This cover closes the rear of a lobby robot's base and comes off rearward, after a 22 mm lift, for battery changes while the torso stays up. x is across, y rearward from the axle, z up from the floor.

- Front cover meets it at y −110; bumper top at z 70.
- Fixed screw heads at (±134, ±52) reach z 199.8; a scanner looks out above z 208.
- Four 19 mm posts at (±150, ±110) and a cable loom, x −44 to 39, y −48 to −29, pass through its top.
- M4 threads in blocks behind both flanks: y −101 and 243, z 81.
- Rear face, (x, z): 36 mm camera (0, 165); 23 mm switch (52, 155); 16 mm socket (−52, 155); charging bars 48 × 10 at (±51, 182), three M4 each, 16 apart, the middle one the terminal, in an 8 mm brass spacer; sonar pairs, 16 mm eyes 22 apart, at (±165, 145). An LED tape runs round the outside; its 3 mm lead enters at (17, 104.5).
- Battery: 220 × 125 × 114, centred at y 146, on z 75.

Visible, indoors. 120 a year.

Because the posts and loom stay put, their openings have to run out to the front edge. Two 22 mm slots and one 96 mm slot do that, so the cover can slide off rearward.

A smooth shell this large, at 120 a year, suits vacuum forming: 3 mm ABS over one former, painted. The walls lean at least 3° so that it releases, save the flanks of the rear flat: they lean 1.7°, but stand only some 6 mm out of the curve. The top is routed and the wall holes are drilled in a jig.

Switch, socket, camera and bars need a plane seat, so a flat 160 mm wide stands out of the curved rear. It holds bars that reach 75 mm from the centre.

The top lies at 203 mm, below the scanner's view. Its underside clears the screw heads by only about 0.2 mm, which I will check on the first forming. Expect that gap to close: between the post slots the top is a tongue 231 mm long, held only at its rear, and its own weight bends it by over 1 mm at the front heads. It will rest on them, and they can carry it, as the tongue weighs under 0.2 kg. Flank holes are 5.2 mm for M4 screws, as a formed wall varies.

The part in build123d (millimetres):

```python
"""Battery cover."""

import functools
import math
from build123d import *

WALL = 3
DRAFT = 3
CLEAR = {2.5: 2.9, 3: 3.4, 4: 4.5, 5: 5.5, 6: 6.6, 8: 9}
FAR = 400  # from the middle to beyond any cover
CHASSIS_Z = 70
BASE_TOP = 203
BASE_ROWS = [(CHASSIS_Z, -248, 305, 216, 234, 222, 14, 27), (120, -245, 302, 213, 231, 219, 14, 27), (BASE_TOP, -228, 290, 208, 226, 214, 12, 24)]
WIDEST_Y = 60
BASE_EDGE = 7
NOSE_W, NOSE_Y, NOSE_TOP, NOSE_FLANK = 108, -244, 199, 35
DOCK_W, DOCK_Y = 160, 300  # flat for the docking camera and the charging contacts
SENSOR_Z, SONAR_X, SONAR_PITCH, SONAR_D, EYE_D = 145, 118, 22, 16, 36
REAR_SONAR_X, DOCK_EYE_Z = 165, 165
BAND_Z = 104.5
LED_PITCH = 1000 / 30
COVER_SEAM = -110  # the two covers part at the front posts, and slide off fore and aft
COVER_SCREWS, COVER_SCREW_Z = (-190, COVER_SEAM - 9, COVER_SEAM + 9, 243), 81  # along each flank
CONTACT_AT, CONTACT_SCREWS = [(51, 182), (-51, 182)], (-16, 0, 16)  # the middle screw is the terminal
TERMINAL_D = 8
SWITCH_AT, SWITCH_D, SOCKET_AT, SOCKET_D = (52, 155), 23, (-52, 155), 16
SEAM = 0.3
SCANNER = (60, 60, 48)
SCANNER_Y = -170
POST_AT, POST_D = (150, -COVER_SEAM), 19.05
LOOM_Y = -38
LOOM_SLOT = (96, 30)
CUT = Mode.SUBTRACT


def on(point, way, across=None):
    """A place whose z points along way."""
    return Plane(point, x_dir=across, z_dir=way).location


def block(x0, x1, y0, y1, z0, z1):
    return Solid.make_box(x1 - x0, y1 - y0, z1 - z0, Plane((x0, y0, z0)))


def skin_place(body, start, way):
    """Where a line from start meets the skin, with z along the outward normal."""
    point, normal = min(body.find_intersection_points(Axis(start, way)), key=lambda hit: (hit[0] - Vector(start)).length)
    normal = normal if normal.dot(Vector(way)) < 0 else -normal
    return on(point, normal, Vector(0, 0, 1).cross(normal))


def between(a, b, z):
    return [u + (v - u) * (z - a[0]) / (b[0] - a[0]) for u, v in zip(a, b)]


def plan(row, inset=0, z=None):
    """Outline of the base: four arcs with round corners."""
    height, front, rear, at_front, widest, at_rear, bulge, corner = row
    a, b = (at_front, front + bulge), (at_rear, rear - bulge)
    with BuildSketch() as outline:
        with BuildLine():
            ThreePointArc((-a[0], a[1]), (0, front), a)
            ThreePointArc(a, (widest, WIDEST_Y), b)
            ThreePointArc(b, (0, rear), (-b[0], b[1]))
            ThreePointArc((-b[0], b[1]), (-widest, WIDEST_Y), (-a[0], a[1]))
        make_face()
        fillet(outline.vertices(), max(corner, inset + 4))
    arcs = [Edge.make_three_point_arc(*(e @ u + (e.arc_center - e @ u) * (inset / e.radius) for u in (0, 0.5, 1))) for e in outline.edges()]
    return Face(Wire(arcs)).translate((0, 0, height if z is None else z))


def nose(width, y, inset):
    """An upright flat that stands out of the sloping front (y < 0) or back of the base."""
    way, reach, knee = math.copysign(1, y), 40, BASE_ROWS[1][0]
    with BuildPart() as flat:
        for z in (knee + 1, NOSE_TOP - inset):
            face, half = abs(y) - inset - math.tan(math.radians(DRAFT)) * (z - knee), width / 2 - inset / 2
            flank = half + reach * math.tan(math.radians(NOSE_FLANK))
            with BuildSketch(Plane.XY.offset(z)):
                Polygon(*[(way * u, way * v) for u, v in ((flank, face - reach), (half, face), (-half, face), (-flank, face - reach))], align=None)
        loft()
        low = flat.edges().group_by(Axis.Z)[0]
        fillet([e for e in flat.edges() if e not in low and abs(e.center().Y) > abs(y) - 0.8 * reach], WALL + 3 - inset)
    return flat.part


def nose_place(y, x, z):
    """A place on the flat of the nose or the dock, with z pointing out."""
    way, lean = math.copysign(1, y), math.tan(math.radians(DRAFT))
    return on((x, y - way * lean * (z - BASE_ROWS[1][0]), z), (0, way, lean), (-way, 0, 0))


@functools.cache
def base_body(inset=0):
    """The base cover as a solid, inset under its skin; it runs on below the rim."""
    low, knee, top = BASE_ROWS
    with BuildPart() as body:
        loft([plan(row, inset) for row in (between(low, knee, CHASSIS_Z - 12), knee, between(knee, top, BASE_TOP - inset))], ruled=True)
        fillet(body.edges().group_by(Axis.Z)[-1], BASE_EDGE - inset)
        add([nose(NOSE_W, NOSE_Y, inset), nose(DOCK_W, DOCK_Y, inset)])
    return body.part.solid()


@functools.cache
def sonar_places():
    """Two in front, then two behind."""
    return [skin_place(base_body(), (s * x, way * FAR, SENSOR_Z), (0, -way, 0)) for x, way in ((SONAR_X, -1), (REAR_SONAR_X, 1)) for s in (1, -1)]


COVER_LEAN = Rot(0, 90 - math.degrees(math.atan2(BASE_ROWS[0][4] - BASE_ROWS[1][4], BASE_ROWS[1][0] - BASE_ROWS[0][0])), 0)  # from a cover block to its screw


@functools.cache
def cover_places():
    """The blocks behind the flanks of the base, from the front: upright, on the skin, with x pointing out."""
    spots = [skin_place(base_body(), (s * FAR, y, COVER_SCREW_Z), (-s, 0, 0)) for y in COVER_SCREWS for s in (1, -1)]
    return [on(at.position, (0, 0, 1), (at.z_axis.direction.X, at.z_axis.direction.Y, 0)) for at in spots]


def base_half(way, low=-50):
    """All that lies before (-1) or behind (1) the seam of the base."""
    return block(-FAR, FAR, *sorted((COVER_SEAM + way * SEAM, way * FAR)), low, FAR)


def base_openings(way):
    """The slots in the top of the front (-1) or rear (1) cover, all open toward the seam."""
    width, end = (LOOM_SLOT[0], LOOM_Y + LOOM_SLOT[1] / 2) if way > 0 else (SCANNER[0] + 4, SCANNER_Y - SCANNER[1] / 2 - 2)
    mouth, gap = COVER_SEAM - 15 * way, POST_D + 3
    with BuildSketch() as openings:
        with Locations((0, (end + mouth) / 2)):
            RectangleRounded(width, abs(end - mouth), 6)
        with GridLocations(2 * POST_AT[0], 0, 2, 1):
            if way > 0:
                SlotCenterToCenter(2 * POST_AT[1], gap, rotation=90)
            else:
                with Locations((0, COVER_SEAM)):
                    Circle(gap / 2)
    return openings.sketch


def drills(holes, length):
    return [at * Solid.make_cylinder(d / 2, length, Plane.XY.offset(-length / 2)) for at, d in holes]


def base_cover_holes(way):
    """Place and diameter of each hole in the walls of the front (-1) or rear (1) cover."""
    holes = [(at * Pos(s * SONAR_PITCH / 2, 0), SONAR_D + 0.5) for at in sonar_places() for s in (1, -1)]
    holes += [(nose_place(DOCK_Y, x, z) * Pos(u, 0), CLEAR[4] if u else TERMINAL_D + 1) for x, z in CONTACT_AT for u in CONTACT_SCREWS]
    holes += [(skin_place(base_body(), (LED_PITCH / 2, s * FAR, BAND_Z), (0, -s, 0)), 6) for s in (1, -1)]  # for the LED tapes' leads
    holes += [(at * COVER_LEAN, 5.2) for at in cover_places()]  # with play for the formed wall
    holes += [(nose_place(NOSE_Y, 0, SENSOR_Z), EYE_D + 0.5), (nose_place(DOCK_Y, 0, DOCK_EYE_Z), EYE_D + 0.5), (nose_place(DOCK_Y, *SWITCH_AT), SWITCH_D), (nose_place(DOCK_Y, *SOCKET_AT), SOCKET_D)]
    return [(at, d) for at, d in holes if way * (at.position.Y - COVER_SEAM) > 0]


way = 1

with BuildPart() as cover:
    add(base_body() & base_half(way, CHASSIS_Z + SEAM))  # clear of the bumper, over which it slides
    add(base_body(WALL), mode=CUT)
    extrude(Pos(0, 0, BASE_TOP) * base_openings(way), -2 * WALL, mode=CUT)
    add(drills(base_cover_holes(way), 4 * WALL), mode=CUT)

result = cover.part
```
